This plate carries the drive of one shaking incubator deck: a main crank shaft and two idler cranks. Datum is the main axis at the plate's underside, with x to the side and y to the rear.

- Idler axes: (±170, 100).
- Bearings: two on each axis, stacked, 17 × 35 × 10 mm, the lower one starting 3 mm up.
- Above: crank webs and a shaft flange turn from 28 mm up.
- Below: a flywheel hub, 22 mm across, reaches up to the main shaft's lower bearing.
- Floor: the plate closes an opening of 390 × 205 mm centred on (0, 12.5), with a flat sealing land at least 12 mm wide. M6 nuts sit in the floor at (±220, −90) and (±220, 115).

At the top speed of 400 rpm a rocking moment of about 13 Nm circles in the main bearings, whose centres are 10 mm apart. Medium and 70% ethanol get spilled on top. The chamber runs at 4 to 65 °C. Volume is 1,200 a year; tooling for the whole product is capped at €100,000.

Three pairs of bearings must stay true to each other while 13 Nm / 10 mm = 1.3 kN circles in each main bearing. A sand casting in A356 gives plate, bosses and ribs in one piece, and its pattern takes far less of the tooling budget than a die-casting tool. The underside is faced, then all three seats are bored in one set-up, so their centres agree.

- **Plate:** 480 × 235 × 8 mm, which leaves a land of 15 mm at the narrowest.
- **Bosses:** 27 mm high, 1 mm below the turning webs. Their mouths stand 19 mm above the plate's top, so a shallow spill can't run into the bearings.
- **Seats:** a 3 mm shoulder carries the bearings from below and a retaining ring holds them from above. The shoulder's 29 mm opening passes the 22 mm hub. A press fit alone doesn't hold in the heat: from 20 to 65 °C the seats grow about 0.018 mm more than the steel rings, so rings pressed into seats 0.01 mm tight would sit 0.008 mm loose and creep round under the circling load. All six outer rings are therefore bonded in with high-strength bearing retaining compound, and the seats are bored 0.02 mm wide to leave room for its film. Even if the whole 1.3 kN dragged at one ring, its 1,100 mm² of film would bear 1.2 MPa in shear; such compounds hold over 10 MPa at 65 °C. The shafts go in before the compound sets, so that each pair of rings lines up on its shaft. A worn bearing comes out only with heat and a puller.
- **Ribs:** four, 24 mm high, tie the main boss to the idler bosses and towards the front screws, against the rocking.
- **Draft** of 2° frees the pattern. Powder coat covers all but the machined fits.

The part in FreeCAD (millimetres):

```python
"""Drive plate."""

import math

import FreeCAD as App
import Part
from FreeCAD import Vector

SIDES = (-1, 1)
DRIVE_BEARER_X = 220
CRANKS = [(0, 0), (-170, 100), (170, 100)]  # main shaft and idlers, from the main axis
PLATE_T = 8
PLATE_X = 240
PLATE_Y = (-105, 130)
PLATE_R = 12
PLATE_SCREWS = [(s * DRIVE_BEARER_X, y) for s in SIDES for y in (-90, 115)]
SPOT_D, SPOT_Z = 14, PLATE_T - 2
BRACE_W, BRACE_H, BRACE_ENDS = 9, 24, [*CRANKS[1:], (-200, -82), (200, -82)]
BORE = 35
BEARING_W = 10
BOSS_D = 54
SHOULDER = 3
DRAFT = 2
BOSS_H = 27
BOSS_BORE = BORE + 0.02  # room for the retaining compound that bonds the outer rings in
RELIEF_D = 29
BORE_RING = (37, 1.6)
LEAD_IN = 0.5


def outline(centres, r, z):
    """Wire of arcs about the centres (anticlockwise) and their tangent lines."""
    arcs = []
    for i, (x, y) in enumerate(centres):
        x0, y0 = centres[i - 1]
        x1, y1 = centres[(i + 1) % len(centres)]
        start = math.atan2(y - y0, x - x0) - math.pi / 2
        end = math.atan2(y1 - y, x1 - x) - math.pi / 2
        sweep = (end - start) % (2 * math.pi)
        arcs.append(Part.Circle(Vector(x, y, z), Vector(0, 0, 1), r).toShape(start, start + sweep))
    edges = []
    for arc, following in zip(arcs, arcs[1:] + arcs[:1]):
        edges += [arc, Part.makeLine(arc.Vertexes[-1].Point, following.Vertexes[0].Point)]
    return Part.Wire(edges)


def drafted(centres, r, height):
    """Solid on z = 0 with drafted sides."""
    inset = height * math.tan(math.radians(DRAFT))
    return Part.makeLoft([outline(centres, r, 0), outline(centres, r - inset, height)], True, True)


def discs(x, y, *rows):
    """Cylinders on a vertical axis: (diameter, from, to)."""
    return [Part.makeCylinder(d / 2, z1 - z0, Vector(x, y, z0)) for d, z0, z1 in rows]


def plate_casting():
    x, y0, y1 = PLATE_X - PLATE_R, PLATE_Y[0] + PLATE_R, PLATE_Y[1] - PLATE_R
    casting = drafted([(-x, y0), (x, y0), (x, y1), (-x, y1)], PLATE_R, PLATE_T)

    boss_r = BOSS_D / 2 - 1
    boss_top_r = boss_r - BOSS_H * math.tan(math.radians(DRAFT))
    bosses = [Part.makeCone(boss_r, boss_top_r, BOSS_H, Vector(x, y, 0)) for x, y in CRANKS]
    casting = casting.multiFuse(bosses).removeSplitter()

    for end in BRACE_ENDS:
        casting = casting.fuse(drafted([(0, 0), end], BRACE_W / 2, BRACE_H)).removeSplitter()

    corners = []  # between braces and bosses
    for e in casting.Edges:
        heights = sorted(v.Z for v in e.Vertexes)
        if abs(heights[0] - PLATE_T) > 0.001 or abs(heights[-1] - BRACE_H) > 0.001:
            continue
        c = e.CenterOfMass
        if any(math.hypot(c.x - x, c.y - y) < BOSS_D / 2 for x, y in CRANKS):
            corners.append(e)
    casting = casting.makeFillet(4, corners)

    top = [f for f in casting.Faces
           if isinstance(f.Surface, Part.Plane) and abs(f.CenterOfMass.z - PLATE_T) < 0.001][0]
    foot = [e for wire in top.Wires if not wire.isSame(top.OuterWire) for e in wire.Edges]
    return casting.makeFillet(3, foot).removeSplitter()


def lead_in(x, y, d, z):
    """Chamfers the mouth of a bore."""
    return Part.makeCone(d / 2 - LEAD_IN, d / 2 + LEAD_IN, 2 * LEAD_IN, Vector(x, y, z - 2 * LEAD_IN))


groove = SHOULDER + 2 * BEARING_W
plate = plate_casting()
for x, y in CRANKS:
    for tool in discs(x, y, (RELIEF_D, 0, BOSS_H), (BOSS_BORE, SHOULDER, BOSS_H), (BORE_RING[0], groove, groove + BORE_RING[1])):
        plate = plate.cut(tool)
    plate = plate.cut(lead_in(x, y, BOSS_BORE, BOSS_H))
for x, y in PLATE_SCREWS:
    for tool in discs(x, y, (6.6, 0, PLATE_T), (SPOT_D, SPOT_Z, PLATE_T)):
        plate = plate.cut(tool)

result = plate.removeSplitter()
Part.show(result)
```
